A robot's column must turn 185° each way, then meet a hard stop. This part slides in the fixed base and is pushed along by a dog on the column.

- Datum: column axis, and the floor of an arc groove of 112 mm mean radius, 24 mm wide and 24 mm high.
- A 6 mm cover closes the groove, with a 14.5 mm slot along the same arc.
- The dog is a 30 mm round head on the same radius, 32 to 46 mm above the groove floor. The column's underside passes at 45 mm.
- The part swings 24° each way. Its ends must then meet buffers whose faces stand 56° from the middle.
- Crash load through the dog: 32 to 50 kN.
- Light oil, little motion; 600 a year.

It needs a shoe that fills the groove and a post that comes up through the slot. I mill both from one block of 42CrMo4, since a joint at the post's root would sit at the highest stress.

The shoe is 23.7 mm wide and high, 0.3 mm under the groove, and spans 26° each side of the middle, plus 6° for each rounded end. With 24° of swing its ends meet the buffers at 56°. That length also spreads the tipping couple from a dog that pushes above it.

The post is 13 mm wide, about 25 mm long along the arc and 42 mm high, 3 mm under the column. With the dog's half width it takes up 14°, so the column stops at 180 + 24 − 14 = 190°.

At 50 kN the push acts 13.3 mm above the shoe: 50,000 × 13.3 / 970 mm³ = 690 MPa. Hardened and tempered to 42 HRC, the steel yields above 1,000 MPa.

CAD program (FreeCAD, mm):

```python
"""Trailing stop."""

import math

import FreeCAD as App
import Part
from FreeCAD import Vector

STOP_R = 112
STOP_GROOVE_D = 24
STOP_GROOVE_H = 24
STOP_POST_W, STOP_POST_H = 13, 42
STOP_SHOE = 26
STOP_POST = 3
STOP_PLAY = 0.3


def polar(radius, angle):
    a = math.radians(angle)
    return Vector(radius * math.cos(a), radius * math.sin(a), 0)


def stop_groove(width, swing, radius=STOP_R):
    start, end = 90 - swing, 90 + swing
    inner, outer = radius - width / 2, radius + width / 2
    start_tip = polar(radius, start) + polar(width / 2, start - 90)
    end_tip = polar(radius, end) + polar(width / 2, end + 90)
    arcs = [
        Part.Arc(polar(outer, start), polar(outer, 90), polar(outer, end)),
        Part.Arc(polar(outer, end), end_tip, polar(inner, end)),
        Part.Arc(polar(inner, end), polar(inner, 90), polar(inner, start)),
        Part.Arc(polar(inner, start), start_tip, polar(outer, start)),
    ]
    return Part.Face(Part.Wire([arc.toShape() for arc in arcs]))


SHOE_W, SHOE_H = STOP_GROOVE_D - STOP_PLAY, STOP_GROOVE_H - STOP_PLAY

shoe = stop_groove(SHOE_W, STOP_SHOE).extrude(Vector(0, 0, SHOE_H))
post = stop_groove(STOP_POST_W, STOP_POST).extrude(Vector(0, 0, STOP_POST_H))

result = shoe.fuse(post).removeSplitter()
Part.show(result)
```
